- Pivot for one jaw of a hand crimping tool. The jaw swings 7 degrees on it under load.
- Stack from the head's underside: plate 5 mm, gap 12.2 mm holding a 12 mm jaw, plate 5 mm, washer 2 mm (bore 10.5), M10 lock nut 11.4 mm high.
- Plates and jaw are hardened, with bores of 12 mm.
- The jaw pulls sideways with 26.8 kN, shared by the two plates.
- The nut is run up just snug, so that the joint stays free.
- Farm workshops must be able to replace it with ordinary metric spanners.
- Outdoors, greased; 20,000 a year.

The load is pure cross-load, so the plain shank matters more than the thread. It is 11.96 mm, which leaves 0.04 mm for grease, and each shear plane carries 13,400 N on 112.3 mm², or 119 MPa.

The shank is 21.0 mm long. That takes it through the second shear plane, at 17.2 mm, and 3.8 mm into the far plate, yet it ends 1.2 mm short of the washer, so the nut can't jam on it. A cone then leads down to the M10 thread and guides the shank through the bores. With 38 mm under the head, 2.4 mm stands out of the nut.

I cold head it from 23MnB4 with a 16 mm hexagon, roll the thread, harden it to class 10.9 and grind the shank. The finish is blackened.

CAD program (CadQuery, mm):

```python
"""Jaw bolt."""

import cadquery as cq
import math

PIVOT_D = 12
PIVOT_THREAD = 10
PLAY, SIDE_PLAY = 0.04, 0.1  # the pivot runs in moly grease
PAD_T = 12
STRAP_T = 5
STRAP_GAP = PAD_T + 2 * SIDE_PLAY
JAW_BOLT = (16, 6, PIVOT_D - PLAY, STRAP_GAP + 2 * STRAP_T, PIVOT_THREAD, 38)
SHANK_SHORT = 1.2  # the plain shank runs through both shear planes and ends just short of the washer
BOLT_TIP, HEAD_CHAMFER, HEAD_LAND = 0.6, 30, 0.5
PITCH = {6: 1, 8: 1.25, 10: 1.5}  # ISO 261


def hexagon(across, height):
    """A bolt head or nut on z = 0, chamfered on top."""
    corner, flat = across / 2 / math.cos(math.radians(30)), across / 2 - HEAD_LAND
    cone = (
        cq.Workplane("XZ")
        .polyline([
            (0, 0),
            (corner + 1, 0),
            (corner + 1, height - (corner + 1 - flat) * math.tan(math.radians(HEAD_CHAMFER))),
            (flat, height),
            (0, height),
        ])
        .close()
        .revolve(360, (0, 0), (0, 1))
    )
    return cq.Workplane("XY").polygon(6, 2 * corner).extrude(height).intersect(cone)


def pitch_diameter(thread):
    return thread - 0.65 * PITCH[thread]


def thread_start(d, grip, thread):
    """Under the head lie the plain shank, a cone that leads it in, and one pitch of run-out."""
    return grip - SHANK_SHORT + (d - thread) / 2 + PITCH[thread]


def bolt(across, height, d, grip, thread, length):
    shank, neck, start = grip - SHANK_SHORT, pitch_diameter(thread) / 2, thread_start(d, grip, thread)
    return (
        cq.Workplane("XZ")
        .polyline([
            (0, 0),
            (0, -length),
            (thread / 2 - BOLT_TIP, -length),
            (thread / 2, BOLT_TIP - length),
            (thread / 2, -start),
            (neck, -start),
            (neck, neck - d / 2 - shank),
            (d / 2, -shank),
            (d / 2, 0),
        ])
        .close()
        .revolve(360, (0, 0), (0, 1))
        .union(hexagon(across, height))
    )


result = bolt(*JAW_BOLT)
```
